- A level cross member that holds two upright posts of a robot's stand apart and square.
- The posts are 40 × 40 mm aluminium profile. Their facing sides are 230 mm apart.
- Each facing side has a slot 8.2 mm wide on its centre line, with lips 4.5 mm thick and a wider room behind them.
- On the member's axis a 7 mm hole runs right through each post, for a tool.
- When the robot's arm brakes, each end sees a bending moment of up to 15 N·m.
- Nothing may stand out past the posts' faces.
- 720 a year.

This is a plain length of the same 40 × 40 profile that the posts use, in 6063-T6, sawn square to 230 mm. It ends flush with the posts on both sides, and the shop stocks one section.

The profile's 6.8 mm core hole is the tapping size for M8, so each end is simply threaded 24 mm deep. A button-head screw sits with its head behind the post's slot lips and pulls the rail's end against the post. An M8 × 20 has 15.5 mm left for the thread after the 4.5 mm lip, and a key reaches it through the hole in the post. No bracket is needed in the corner.

The screw pulls on the centre line, 20 mm from the edge over which the joint would open. A moment of 15 N·m therefore asks for 750 N of clamping, which an M8 exceeds many times.

The part in build123d (millimetres):

```python
"""Short rail."""

import math
from build123d import *

PROFILE = 40
SLOT_OPENING, SLOT_LIP, SLOT_ROOM, SLOT_DEPTH = 8.2, 4.5, 20, 12.2
CORE_HOLE = 6.8
STAND_D = 310
SHORT_RAIL_L = STAND_D - 2 * PROFILE
PX, PY, PZ = Vector(1, 0, 0), Vector(0, 1, 0), Vector(0, 0, 1)
ON_BASE = (Align.CENTER, Align.CENTER, Align.MIN)
CUT = Mode.SUBTRACT


def facing(point, way, across=None):
    """A place whose z points along way."""
    return Location(Plane(point, x_dir=across or (PY if abs(way.X) > 0.5 else PX), z_dir=way))


def outline(corners):
    """A face through corners (u, v) or (u, v, radius)."""
    points, spans = [Vector(c[0], c[1]) for c in corners], []
    for k, corner in enumerate(corners):
        here, radius = points[k], corner[2] if len(corner) > 2 else 0
        back, on = (points[k - 1] - here).normalized(), (points[(k + 1) % len(points)] - here).normalized()
        half = math.radians(back.get_angle(on)) / 2
        middle = here + (back + on).normalized() * radius * (1 / math.sin(half) - 1) if radius else None
        spans.append((here + back * radius / math.tan(half), middle, here + on * radius / math.tan(half)))
    edges = []
    for k, (start, middle, end) in enumerate(spans):
        if (spans[k - 1][2] - start).length > 1e-6:
            edges.append(Edge.make_line(spans[k - 1][2], start))
        if middle is not None:
            edges.append(Edge.make_three_point_arc(start, middle, end))
    return Face(Wire(edges))


def prism(corners, axis, start, end, mode=Mode.ADD):
    """Extrudes an outline along an axis; its corners are (y, z), (x, z) or (x, y)."""
    plane, way = {"x": (Plane.YZ.offset(start), PX), "y": (Plane.XZ.offset(-start), PY), "z": (Plane.XY.offset(start), PZ)}[axis]
    extrude(plane * (corners if isinstance(corners, Face) else outline(corners)), amount=end - start, dir=way, mode=mode)


def rounds(points, way, d, length, mode=Mode.ADD):
    with Locations(*[facing(p, way) for p in points]):
        Cylinder(d / 2, length, align=ON_BASE, mode=mode)


def holes(points, way, d, depth):
    rounds(points, way, d, depth, CUT)


def profile_section():
    face, lip, floor = PROFILE / 2, PROFILE / 2 - SLOT_LIP, PROFILE / 2 - SLOT_DEPTH
    half = [(face, SLOT_OPENING / 2, 0.8), (lip, SLOT_OPENING / 2, 0), (lip, SLOT_ROOM / 2, 0), (13, SLOT_ROOM / 2, 0), (floor, 4.8, 0)]
    side = [(u, -v, r) for u, v, r in half] + half[::-1] + [(face, face, 3)]
    with BuildSketch() as section:
        add(outline([(u * c - v * s, u * s + v * c, r) for c, s in ((1, 0), (0, 1), (-1, 0), (0, -1)) for u, v, r in side]))
        Circle(CORE_HOLE / 2, mode=CUT)
        with GridLocations(PROFILE - 10, PROFILE - 10, 2, 2):
            RectangleRounded(5.5, 5.5, 1, mode=CUT)
    return section.face()


length = SHORT_RAIL_L

with BuildPart() as bar:
    prism(profile_section(), "z", 0, length)
    holes([(0, 0, 0)], PZ, 8, 24)
    holes([(0, 0, length)], -PZ, 8, 24)

result = bar.part
```
